A sewer crawler has an electronics room above and ahead of its motor room. This block closes the opening between them and lets the wiring through. 150 a year.

From the recess's front wall and lower edge:
- The recess is 45 mm wide and 11 mm high, with 6.5 mm radii in its front corners.
- The electronics room opens into its first 6 mm, over a width of 39 mm and from 3.5 mm up. Behind that the roof is solid.
- Six groups of leads pass fore and aft, each up to 4 mm across. A 4 x 8 mm pressure sensor must face the motor room.
- If one room loses its 1 bar, the block takes up to about 70 N and must stay tight.
- Leads at 36 V must stay insulated from the brass hull.

The block must insulate, bond well and fill an odd opening, so I mill it from phenolic laminate and pot it in place. It is 44.8 mm wide, which leaves 0.1 mm a side for resin, and its front corners follow the recess.

It reaches 10 mm back from the wall. The opening takes 6 mm of that, so 4 mm of its top bonds to solid roof.

Seven 4.2 mm holes in a row take the six groups and the sensor. At 5.6 mm pitch they keep 1.4 mm between them, and the outermost ends 18.9 mm from the middle, inside the 39 mm opening. Their centres lie 7.5 mm up, so they clear the electronics room's floor and keep 1.4 mm under the top.

The part in build123d (millimetres):

```python
"""Feed-through."""

from build123d import *

FORE = (0, -1, 0)
CUT = Mode.SUBTRACT
BAY_HALF = 22.5
BAY_CORNER = 6.5
LOW_ROOF = 57
HIGH_ROOF = 68
FEED_THICK = 10
FEED_Z = 64.5
FEED_HOLE_D = 4.2
FEED_PITCH = 5.6
FEED_HOLES = {name: (k - 3) * FEED_PITCH for k, name in enumerate(("supply", "tether", "right drive", "lift", "sensor", "left drive", "cameras"))}


def outline(corners):
    """A polygon; a third number rounds that corner."""
    if sum(a[0] * b[1] - a[1] * b[0] for a, b in zip(corners, corners[1:] + corners[:1])) < 0:
        corners = corners[::-1]
    with BuildSketch() as sketch:
        Polygon(*[c[:2] for c in corners], align=None)
        for x, y, radius in (c for c in corners if len(c) > 2 and c[2]):
            fillet(sketch.vertices().sort_by_distance((x, y, 0))[0], radius)
    return sketch.sketch


def both_sides(half):
    """The corners of a symmetric outline from those of one half."""
    return half + [(-c[0], *c[1:]) for c in half[::-1]]


def section(corners):
    """Half a turned section, (radius, station) a corner; a third number chamfers that corner."""
    points = []
    for k, corner in enumerate(corners):
        here = Vector(corner[0], 0, corner[1])
        beside = [Vector(c[0], 0, c[1]) for c in (corners[k - 1], corners[(k + 1) % len(corners)])]
        points += [here + (b - here).normalized() * corner[2] for b in beside] if len(corner) > 2 else [here]
    return Face(Wire.make_polygon(points))


def drilled(mouths, way, *steps, lead=0):
    """Holes along way; each step is (diameter, depth), lead the 90 degree countersink at the mouth."""
    corners, top = [(0, 0)], 0
    for diameter, depth in steps:
        corners += [(diameter / 2 + lead, 0), (diameter / 2, lead)] if lead and not top else [(diameter / 2, top)]
        corners, top = corners + [(diameter / 2, depth)], depth
    drill = Solid.revolve(section(corners + [(0, top)]), 360, Axis.Z)
    with Locations(*[Plane(mouth, z_dir=way) for mouth in mouths]):
        add(drill, mode=CUT)


half = BAY_HALF - 0.1
with BuildPart() as block:
    extrude(outline(both_sides([(half, 0.1, BAY_CORNER), (half, FEED_THICK)])), amount=HIGH_ROOF - LOW_ROOF)
    drilled([(x, FEED_THICK, FEED_Z - LOW_ROOF) for x in FEED_HOLES.values()], FORE, (FEED_HOLE_D, FEED_THICK))

result = block.part
```
